- Joins a thigh cuff to the tip of an exoskeleton's leg strut, and lets the cuff tilt.
- Datum: the strut's rear face, on the axis of its hole; distances in mm.
- The strut is 10 thick there, with a slot 7 wide and 5.5 high right through. A 1 mm washer and an M5 dome nut sit on its front.
- A horizontal 3 mm pin, grooved in its middle third, lies 8 behind the datum. It is gripped by this part and turns in two cuff lugs 10.4 apart.
- The cuff's plate is 7 behind the pin. The cuff tilts 20° up or down and must then stop.
- Load: 54 N along the axis, either way.
- Sweat and rain, no upkeep. 1,000 a year.

If this piece turned in the strut, the pin would no longer lie level and the cuff would sit crooked. So its neck is flat-sided, 6.9 x 5.4 mm, and fits the slot with 0.1 mm of play. It also holds the piece still while the nut is tightened.

The load is small: 54 N on an M5 thread is about 4 MPa. Corrosion decides the material: 316L stainless. 303 turns more easily, but its sulphur lets it pit in sweat. It is turned and threaded from bar, the neck is milled, and the cross hole is drilled in a jig that locates on the neck. The pin's grooves grip a drilled hole, so it needs no reaming.

The head is 10 mm across, for 0.2 mm beside each lug. It ends 5.7 mm beyond the pin, so that its edge meets the cuff's plate at 20° and no separate stop is needed. The stud is 16 mm long, which puts 5 mm of thread into the nut.

CAD program (CadQuery, mm):

```python
"""Cuff eye. z = 0 is the strut's rear face; z points forward through the strut, and y lies level, along the pin."""

import cadquery as cq

LEAD = 0.3
PIN_D = 3
CUFF_EYE_D, CUFF_EYE_L, CUFF_EYE_REACH, STUD_L = 10, 13.7, 8, 16  # the eye's heel meets the cuff plate at 20 degrees
TENON = (7, 5.5, 1.5)
TENON_L = 5
TENON_PLAY = 0.1

eye = cq.Workplane("XY").circle(CUFF_EYE_D / 2).extrude(-CUFF_EYE_L).faces("<Z").edges().chamfer(LEAD)

tenon_round = cq.Workplane("XY").circle((TENON[0] + 1) / 2).extrude(TENON_L).faces(">Z").edges().chamfer(1)
tenon = (
    cq.Workplane("XY")
    .rect(TENON[1] - TENON_PLAY, TENON[0] - TENON_PLAY)
    .extrude(TENON_L)
    .edges("|Z")
    .fillet(TENON[2])
    .intersect(tenon_round)
)

stud = cq.Workplane("XY").circle(5 / 2).extrude(STUD_L).faces(">Z").edges().chamfer(0.6)

pin = cq.Workplane("XZ", origin=(0, 0, -CUFF_EYE_REACH)).circle(PIN_D / 2).extrude(CUFF_EYE_D, both=True)

result = eye.union(tenon).union(stud).cut(pin)
```
